Under the beam of a dispensing robot are two service windows, through which a technician greases a ball nut and reaches rails and switches. Each needs a lid that keeps dust and fingers out.

From the window's middle, the opening is 110 mm long and 30 mm wide, with corners of 6.5 mm, in a flat aluminium wall 4 mm thick. The wall has M3 threads on the long centre line, 60 mm to either side. A carriage runs past one long side, 26 mm from the centre line. Lengthwise, another cover begins 67 mm from the middle.

The lid carries no load, hangs face down over the work, and is removed a few times a year with one hand key. Quantity: 600 a year.

With no load to carry, a flat lid of 1.2 mm DC01 is enough. It is laser-cut, tumbled so that its edges don't cut a hand, and powder-coated.

It measures 130 × 40 mm. That overlaps the window by 10 mm at each end, where the screws need the material, and by 5 mm along the sides. The long edge ends 20 mm from the centre line, so the carriage passes 6 mm away. The ends stop at least 2 mm short of the neighbouring cover.

Two 3.4 mm holes at ±60 mm match the threads; each keeps 3.3 mm of sheet to the end of the lid. Two screws are enough for so light a part and make it quick to open. The lid is symmetrical, so it fits either window and either way round.

The model, in CadQuery:

```python
"""Beam hatch. Under the beam, one at each end of travel: they open on the nut's grease nipple, the rails and the switches."""

import cadquery as cq

BOTH = (-1, 1)
CLEAR = {3: 3.4, 4: 4.5, 5: 5.5, 6: 6.6, 8: 9.0, 14: 15.5}
COVER_T = 1.2
SERVICE_HATCH = (130, 40)
SERVICE_SCREW_X = 60


hatch = (
    cq.Workplane("XY")
    .rect(*SERVICE_HATCH)
    .extrude(COVER_T)
    .edges("|Z")
    .fillet(4)
    .faces(">Z")
    .workplane(origin=(0, 0, COVER_T))
    .pushPoints([(i * SERVICE_SCREW_X, 0) for i in BOTH])
    .hole(CLEAR[3])
)

result = hatch
```
